- Iron core of the small three-phase generator that feeds an alternator's rotating field through diodes.
- Datum: shaft axis and the keyway's centre; angles counter-clockwise seen from the rear.
- Turns inside a stator with twelve poles, a 192 mm bore and a length of 55 mm.
- Shaft seat 60.08 mm; key 18 × 11 mm, sunk 7 mm into the shaft.
- A rectifier behind the core is held by four M6 screws that pass through it on radius 46 mm, at 0.5, 90.5, 180.5 and 270.5°.
- Two sleeved field leads pass through on radius 43 mm, at 45 and 225°.
- Winding: three phases, 26 A at 150 Hz.
- 1,500 rpm, with 2,000 rpm for two minutes.
- 1,200 a year.

At 150 Hz solid iron would heat, so the core is a stack of 0.5 mm electrical steel, stamped and interlocked in the die. That is 110 sheets a core, enough each year to pay for the tool.

An outside diameter of 190 mm leaves a 1 mm air gap. Twelve poles and three phases give 36 slots, one for each pole and phase. Each slot is 7 mm wide, from radius 78 to 92 mm, and opens to the gap through a 2.5 mm mouth. The 3 mm lips beside the mouth keep a slot wedge in. The teeth are 6.6 mm wide at their roots.

The 60 mm bore is honed for a press fit and has a keyway. Four 6.6 mm holes let the rectifier's screws through, and two 10 mm holes leave room to bed the field leads in resin. All six lie well inside the slot floors, so 30 mm of iron remains outside the lead holes for the flux.

CAD program (CadQuery, mm):

```python
"""Exciter rotor core. Z runs to the rear from the front face; the keyway's centre lies on +Y, so angles from X are 90° more than those from the keyway."""

import cadquery as cq

ROTOR_ANGLE = 21
CLEAR = {3: 3.4, 4: 4.5, 5: 5.5, 6: 6.6, 8: 9, 10: 11, 12: 13.5, 16: 16.5}
EXCITER_X = 525
EXCITER_L = 55
EXCITER_BORE = 192
EXCITER_GAP = 1
ARMATURE_SLOTS, ARMATURE_SLOT_W, ARMATURE_MOUTH, ARMATURE_FLOOR_R, ARMATURE_TOP_R = 36, 7, 2.5, 78, 92
ARMATURE_CORNER = 1.5
CARRIER_LEG_R = 46
CARRIER_LEG_ANGLE = 67.5
SINK_SCREW_ANGLE = 68
FIELD_HOLE_R = 43
LEAD_HOLE_D = 10
FIELD_HOLE_ANGLE = 90 - SINK_SCREW_ANGLE
RECTIFIER_ANGLE = ROTOR_ANGLE + 135 - FIELD_HOLE_ANGLE  # the field leads run between the four poles of the alternator's rotating field
EXCITER_SEAT_D = 60
SLIP = 0.04
EXCITER_KEY = (EXCITER_X + EXCITER_L / 2, EXCITER_SEAT_D, 18, 11, 45, 7)


def keyway(key):
    """The width of the keyway in a bore, and its top's distance from the axis."""
    _, d, w, h, _, sunk = key
    return w + SLIP, d / 2 + h - sunk + 0.3


CARRIER_TURN = RECTIFIER_ANGLE - ROTOR_ANGLE

key_width, key_top = keyway(EXCITER_KEY)

armature_slot = (
    cq.Workplane("XY")
    .center((ARMATURE_FLOOR_R + ARMATURE_TOP_R) / 2, 0)
    .rect(ARMATURE_TOP_R - ARMATURE_FLOOR_R, ARMATURE_SLOT_W)
    .extrude(EXCITER_L)
    .edges("|Z and <X")
    .fillet(ARMATURE_CORNER)
    .union(
        cq.Workplane("XY")
        .center(ARMATURE_TOP_R, 0)
        .rect(10, ARMATURE_MOUTH)
        .extrude(EXCITER_L)
    )
)
slots = (
    cq.Workplane("XY")
    .polarArray(0, 0, 360, ARMATURE_SLOTS)
    .eachpoint(armature_slot.val())
)

result = (
    cq.Workplane("XY")
    .circle(EXCITER_BORE / 2 - EXCITER_GAP)
    .circle(EXCITER_SEAT_D / 2)
    .extrude(EXCITER_L)
    .cut(cq.Workplane("XY").center(0, key_top / 2).rect(key_width, key_top).extrude(EXCITER_L))
    .cut(slots)
    .polarArray(FIELD_HOLE_R, CARRIER_TURN + FIELD_HOLE_ANGLE, 360, 2)
    .circle(LEAD_HOLE_D / 2)
    .cutThruAll()
    .polarArray(CARRIER_LEG_R, CARRIER_TURN + CARRIER_LEG_ANGLE, 360, 4)
    .circle(CLEAR[6] / 2)
    .cutThruAll()
)
```
